- A belt-driven shaft runs in two 6002 ball bearings. This part keeps their inner rings apart while the whole stack is clamped.
- Shaft: ground to 15.01 mm where the part sits.
- Bearings: the outer rings rest against two circlips between them, on faces 22 mm apart. The inner rings are about 20 mm across outside and must stand at the same distance.
- The circlips' eyes reach inward to a circle of 23 mm. They stand still while this part turns, at up to 360 rev/min.
- Clamping: an M5 screw in the shaft's end, tightened to 5 N m, presses pulley, inner rings and this part against a shoulder with 5/(0.2 x 0.005) = 5,000 N.
- Needed: 600 a year, for three shafts in each machine. They run inside a closed bearing housing.

Without a spacer, the end screw would push the two inner rings toward each other while the circlips hold the outer rings. The 5,000 N would then go through the balls. A sleeve exactly as long as the distance between the outer rings' seats, 22 mm, takes that force from ring to ring instead.

It is turned from mild steel bar, tumbled to remove burrs and blackened. The 15.2 mm bore slides over the 15.01 mm journal without a press fit, since the clamping alone holds the sleeve.

The outside is 19 mm. That stays within the inner rings, so the sleeve can't rub on a seal or outer ring, and it passes the circlips' eyes with 2 mm to spare. The section is π/4 x (19² - 15.2²) = 102 mm², so the clamping gives 5,000/102 = 49 MPa, far below the steel's 235 MPa.

The part in FreeCAD (millimetres):

```python
"""Bearing spacer."""

import FreeCAD as App
import Part
from FreeCAD import Vector

SHAFT_D = 15
SHOULDER_D = 19
BEARING_W = 9
CARTRIDGE_L = 40


def disc(d, z0, z1):
    return Part.makeCylinder(d / 2, z1 - z0, Vector(0, 0, z0))


outside = SHOULDER_D
bore = SHAFT_D + 0.2
z0 = 0
z1 = CARTRIDGE_L - 2 * BEARING_W

sleeve = disc(outside, z0, z1).cut(disc(bore, z0, z1))

result = sleeve
Part.show(result)
```
